Please close the open ends of the rail by which our sheet brake is carried. The sawn edge must not reach the hands, and rain and grit must stay out.

The rail is an aluminium extrusion, 46 mm square outside with 5 mm corners. Its inside measures 40 x 40 mm, but a pad 12 mm wide runs along the middle of the top and another along the bottom. They leave 32 mm between them. A 25 mm cross hole begins 27.5 mm in from the end, and must stay clear.

The closure has to stay in by itself when the brake is knocked about in a van, whatever the extrusion's tolerance. Fitting is by hand, without trimming. Each brake needs two, which makes 4,000 a year.

At 4,000 a year a small injection mould is justified, and soft TPE takes knocks and covers the sawn face.

A 3 mm plate matches the rail's 46 mm outline and its 5 mm corners. Behind it a spigot of 39.2 x 31.2 mm goes in between the pads, with 0.4 mm of play on each side, so it enters even a tight extrusion. It is 12 mm long and ends well short of the cross hole.

The plate ends flush with the rail, so by itself it would leave the outer edge of the saw cut within reach of the hands, and proud wherever the extrusion runs over 46 mm. A wider plate would cover that edge, but it would catch when the brake is slid about in a van, and could be pulled off. The rail's designer is therefore asked to break the outer edge by 0.5 mm all round after sawing, before the cap goes in. What is left of the sawn face then ends 0.5 mm inside the plate's outline, and stays under the plate on any rail less than 47 mm wide. The hands meet only the blunt bevel. Until the rail is made so, its sawn edge stays within their reach.

Small tapered ribs on the spigot do the holding. They stand out 1.1 mm at the plate and 0.7 mm at their tips, so they are squeezed by 0.7 down to 0.3 mm. The taper lets the cap start easily and tighten as it goes home. The ribs take up the rail's tolerance, and no glue is needed. Only those facing the side walls and the pads touch.

The spigot is hollow with a 2 mm wall, so it gives when pushed in and has no thick core to sink. Its sides are drafted for the mould.

The part in CadQuery (millimetres):

```python
"""Rail cap."""

import cadquery as cq

RAIL_SIZE, RAIL_WALL, RAIL_CORNER = 46, 3, 5
RAIL_PAD = 7
CAP_THICK, CAP_BEVEL = 3, 3
CAP_DEPTH, CAP_WALL, CAP_CORNER = 12, 2, 3
CAP_DRAFT, CAP_FILLET, CAP_PLAY = 0.5, 0.6, 0.8
CAP_RIB_PITCH, CAP_RIB_ROOT, CAP_RIB_TIP = 6, 1.1, 0.7


def rounded_rect(width, height, corner):
    return cq.Sketch().rect(width, height).vertices().fillet(corner)


def downward(z):
    return cq.Workplane(cq.Plane((0, 0, z), (1, 0, 0), (0, 0, -1)))


def end_cap(plate, width, height):
    """A soft moulded plate under z = 0 with a hollow, drafted spigot on it, whose ribs are squeezed by 0.3 to 0.7 mm."""
    spigot = (
        cq.Workplane("XY")
        .placeSketch(rounded_rect(width, height, CAP_CORNER))
        .extrude(CAP_DEPTH, taper=CAP_DRAFT)
    )
    x, y = width / 2 + 1, height / 2 + 1
    cap = (
        downward(0)
        .placeSketch(plate)
        .extrude(CAP_THICK, taper=CAP_BEVEL)
        .union(spigot)
        .edges(cq.selectors.BoxSelector((-x, -y, -1), (x, y, 1), boundingbox=True))
        .fillet(CAP_FILLET)
    )
    core = (
        downward(CAP_DEPTH)
        .placeSketch(rounded_rect(width - 2 * CAP_WALL, height - 2 * CAP_WALL, CAP_CORNER - CAP_WALL))
        .extrude(CAP_DEPTH, taper=2 * CAP_DRAFT)
        .faces("<Z")
        .edges()
        .fillet(CAP_FILLET)
    )

    rib = cq.Solid.makeCone(CAP_RIB_ROOT, CAP_RIB_TIP, CAP_DEPTH - CAP_WALL)
    side_x, side_y = width - 2 * CAP_CORNER, height - 2 * CAP_CORNER
    ribs_x, ribs_y = round(side_x / CAP_RIB_PITCH), round(side_y / CAP_RIB_PITCH)
    along_x = (
        cq.Workplane("XY")
        .rarray(side_x / ribs_x, height, ribs_x, 2)
        .eachpoint(lambda loc: rib.moved(loc))
    )
    along_y = (
        cq.Workplane("XY")
        .rarray(width, side_y / ribs_y, 2, ribs_y)
        .eachpoint(lambda loc: rib.moved(loc))
    )
    return cap.cut(core).union(along_x).union(along_y)


result = end_cap(
    rounded_rect(RAIL_SIZE, RAIL_SIZE, RAIL_CORNER),  # flush with the rail, whose sawn edge must first be broken by 0.5 mm
    RAIL_SIZE - 2 * RAIL_WALL - CAP_PLAY,
    RAIL_SIZE - 2 * RAIL_PAD - CAP_PLAY,
)
```
